A robot arm stands on this piece. Below is a flat disc with four M8 threads on a 130 mm circle and two 6 mm dowels, 7 mm proud, on a 120 mm circle at 45° to them. Above, 60 mm up, is the front face of the first joint's housing, which turns 1 mm clear of the foot. The joint enters the foot with a spigot of 99.95 mm, 11 mm deep, held by ten radial M4 screws 6.5 mm below that plane, clocked by a 3 mm dowel and covered by an 11.6 mm wide rubber band. An M25 supply socket with a 31 mm collar screws in radially between two bolts, 26 mm up, and its plug and a loop of cable need the room inside. Brake stops bring 308 N m, turning or tipping. IP54; 200 a year.

Nearly everything is round, so the foot is turned from 6061-T6 tube. The bore is 92 mm, for plug and cable loop, and opens to 100 mm for the joint. At the band's groove the wall is 4.5 mm; tipping gives 308,000 / 37,000 = 8 MPa there, or about 10 across the screw seats.

A 9 mm rim, 146 mm across, takes the bolts. A cove of 45 mm radius leads the load into it, but would cover the bolt heads, so four 40 mm pockets are milled down to the rim. Tipping asks 4 × 308 / (4 × 0.13) = 2.4 kN of a bolt, which suits M8.

The dowels take the turning, 308 / 0.12 = 2.6 kN each without friction. For the socket, a flat is milled 55 mm from the axis. It seats the collar and leaves 9 mm of wall for the thread.

The part in CadQuery (millimetres):

```python
"""Foot."""

import cadquery as cq

CLEAR = {2.5: 2.9, 3: 3.4, 4: 4.5, 5: 5.5, 6: 6.6, 8: 9, 12: 14}
SUNK = 2.24  # head of ISO 10642, in diameters
EDGE = 0.5  # lead-in on turned corners
PIN_FIT = 0.02  # a dowel's hole is reamed this much under to hold it, and this much over to take it
JOINT_GAP = 1  # between a housing's front face and the next link
BAND_DEPTH, SCREW_SUNK = 1.5, 0.2
DOWEL_D = 3
DOWEL_Z = -4.5

# The large joint's port
PORT_D = 112
BAND_W = 11
M = 4  # screws of coupling and retainer
SCREWS = 10
PORT_BORE = PORT_D - 12
GROOVE_D = PORT_D - 2 * BAND_DEPTH
PLUG_Z = -JOINT_GAP - BAND_W  # the shoulder in the port
RADIAL_Z = -JOINT_GAP - BAND_W / 2

FOOT_D, FOOT_H, FOOT_RIM, FOOT_PCD, FOOT_POCKET, FOOT_COVE = 146, 60, 9, 130, 40, 45
FOOT_DOWEL, FOOT_DOWEL_IN, FOOT_DOWEL_PCD, FOOT_DOWEL_ANGLE = 6, 9, 120, 135
SOCKET_ANGLE = 45
SOCKET_R = 55
SOCKET_Z = 26
SOCKET_M = 25

DOWEL_SLOT = DOWEL_D + 0.1, DOWEL_Z - 2  # width and floor
FOOT_POCKET_R = PORT_D / 2 + 0.5 + FOOT_POCKET / 2


def reamed(d, depth):
    """A dowel's hole, upward from z = 0, with its drill point."""
    drill = d - 0.2
    end = depth + 0.55
    return (
        cq.Workplane("XZ")
        .polyline([(0, 0), (d / 2, 0), (d / 2, depth), (drill / 2, depth), (drill / 2, end), (0, end + 0.3 * drill)])
        .close()
        .revolve(360, (0, 0), (0, 1))
    )


def countersunk(m, depth, sunk=0.1):
    """Seat of an ISO 10642 head whose top lies `sunk` below x = 0."""
    mouth = SUNK * m + 2 * sunk
    return (
        cq.Workplane("XZ")
        .polyline([(1, 0), (1, mouth / 2 + 1), ((CLEAR[m] - mouth) / 2, CLEAR[m] / 2), (-depth, CLEAR[m] / 2), (-depth, 0)])
        .close()
        .revolve(360, (0, 0), (1, 0))
    )


def circle_of(tool, pcd, count, start=0):
    """Copies of a tool on a bolt circle, each turned outward."""
    shape = tool.val()
    return cq.Workplane("XY").polarArray(pcd / 2, start, 360, count).eachpoint(lambda place: shape.moved(place))


def foot_pockets():
    """Room for the four bolts, and a flat for the socket."""
    height = FOOT_H + PLUG_Z
    bolts = (
        cq.Workplane("XY", origin=(0, 0, FOOT_RIM))
        .polarArray(FOOT_POCKET_R, 0, 360, 4)
        .circle(FOOT_POCKET / 2)
        .extrude(height)
    )
    flat = (
        cq.Workplane("XY")
        .box(30, 48, height, centered=(True, True, False))
        .edges("|Z")
        .fillet(7)
        .translate((SOCKET_R + 15, 0, FOOT_RIM))
        .rotate((0, 0, 0), (0, 0, 1), SOCKET_ANGLE)
    )
    return bolts, flat


def make_foot():
    shoulder, bore = FOOT_H + PLUG_Z, PORT_BORE / 2 - 4
    top = FOOT_H - JOINT_GAP

    # Turned body, with the port's bore, shoulder and band groove
    foot = (
        cq.Workplane("XZ")
        .polyline([
            (FOOT_D / 2, FOOT_RIM),
            (FOOT_D / 2, EDGE),
            (FOOT_D / 2 - EDGE, 0),
            (bore + EDGE, 0),
            (bore, EDGE),
            (bore, shoulder),
            (PORT_BORE / 2, shoulder),
            (PORT_BORE / 2, top - EDGE),
            (PORT_BORE / 2 + EDGE, top),
            (GROOVE_D / 2, top),
            (GROOVE_D / 2, shoulder),
            (PORT_D / 2, shoulder),
            (PORT_D / 2, shoulder - 4),
        ])
        .radiusArc((FOOT_D / 2, FOOT_RIM), -FOOT_COVE)
        .close()
        .revolve(360, (0, 0), (0, 1))
    )

    bolt_pockets, socket_flat = foot_pockets()
    foot = foot.cut(bolt_pockets).cut(socket_flat)

    # Bolts and dowels
    bolt_holes = cq.Workplane("XY").polarArray(FOOT_PCD / 2, 0, 360, 4).circle(CLEAR[8] / 2).extrude(FOOT_RIM)
    foot = foot.cut(bolt_holes)
    dowel_hole = reamed(FOOT_DOWEL + PIN_FIT, FOOT_DOWEL_IN - 1)
    foot = foot.cut(circle_of(dowel_hole, FOOT_DOWEL_PCD, 2, FOOT_DOWEL_ANGLE))

    # Socket
    socket = (
        cq.Workplane("YZ", origin=(SOCKET_R - 16, 0, SOCKET_Z))
        .circle(SOCKET_M / 2)
        .extrude(16)
        .rotate((0, 0, 0), (0, 0, 1), SOCKET_ANGLE)
    )
    foot = foot.cut(socket)

    # Screw seats and dowel slot of the port
    seat = countersunk(M, 6, SCREW_SUNK).translate((0, 0, FOOT_H + RADIAL_Z))
    foot = foot.cut(circle_of(seat, GROOVE_D, SCREWS, 180 / SCREWS))
    width, floor = DOWEL_SLOT
    slot = (
        cq.Workplane("XY", origin=(PORT_BORE / 2 - 1, 0, FOOT_H + floor))
        .box(PORT_D / 2 - PORT_BORE / 2 + 1, width, -floor, centered=(False, True, False))
    )
    return foot.cut(slot)


result = make_foot()
```
